A 19 kg battery stands on the steel floor plate of a mobile robot and needs a seat that keeps it from sliding sideways.

- Battery base: 300 mm across the robot, 165 mm fore and aft, flat, with square lower edges.
- Other parts hold the battery down and stop it fore and aft: a wall 3 mm ahead and a strap 1 mm behind.
- For a change, the battery is raised 13 mm and drawn out to the rear, so nothing may stand up behind it.
- Sideways load: 30 N in normal driving, with knocks during handling.
- The floor plate is 5 mm weldable steel, close to the ground; nothing may hang below it.
- The seat stays in the robot for life. Dry indoor use.
- Quantity: 300 a year.

Only the two sides need a lip, so a channel bent from one sheet does the job. I use 3 mm S235, laser-cut and bent twice.

The inside is 306 mm wide, 3 mm more than the battery on each side. That equals the inner bend radius, so the flat floor is exactly 300 mm wide and the battery lies flat when it is centred. If a knock pushes it aside, its square lower edge climbs the bend, by 3 mm at most where it meets the lip. Normal driving doesn't shift it: 19 kg press down with 186 N, and at a friction of 0.2 that holds 37 N against the 30 N. The lips stand 30 mm high overall: enough to guide the pack while it is raised 13 mm, and low enough to leave its sides free.

The ends are open, so the battery leaves to the rear. The tray is 160 mm long, 5 mm less than the pack.

Six 20 mm holes in the floor take plug welds to the plate below. They hold the tray without screw heads under the battery or under the robot, and it is painted together with the frame.

CAD program (FreeCAD, mm):

```python
"""Battery tray."""

import FreeCAD as App
import Part
from FreeCAD import Vector

SHEET_T = 3
BEND_R = 3
BATTERY = (165, 300, 212)
BATTERY_LIP = 30


def rounded_block(half_x, half_y, bottom, r):
    """Block up to the top of the lips, with its two bottom edges along Y rounded."""
    block = Part.makeBox(2 * half_x, 2 * half_y, BATTERY_LIP - bottom, Vector(-half_x, -half_y, bottom))
    edges = [e for e in block.Edges if e.BoundBox.YLength > 1 and abs(e.CenterOfMass.z - bottom) < 0.01]
    return block.makeFillet(r, edges)


LIP_X = BATTERY[1] / 2 + BEND_R + SHEET_T / 2

outer = rounded_block(LIP_X + SHEET_T / 2, 80, 0, BEND_R + SHEET_T)
inner = rounded_block(LIP_X - SHEET_T / 2, 81, SHEET_T, BEND_R)
tray = outer.cut(inner)

# plug-welded to the base plate in these holes
holes = [Part.makeCylinder(10, SHEET_T, Vector(x, y, 0)) for x in (-110, 0, 110) for y in (-50, 50)]
tray = tray.cut(holes)

result = tray.removeSplitter()
Part.show(result)
```
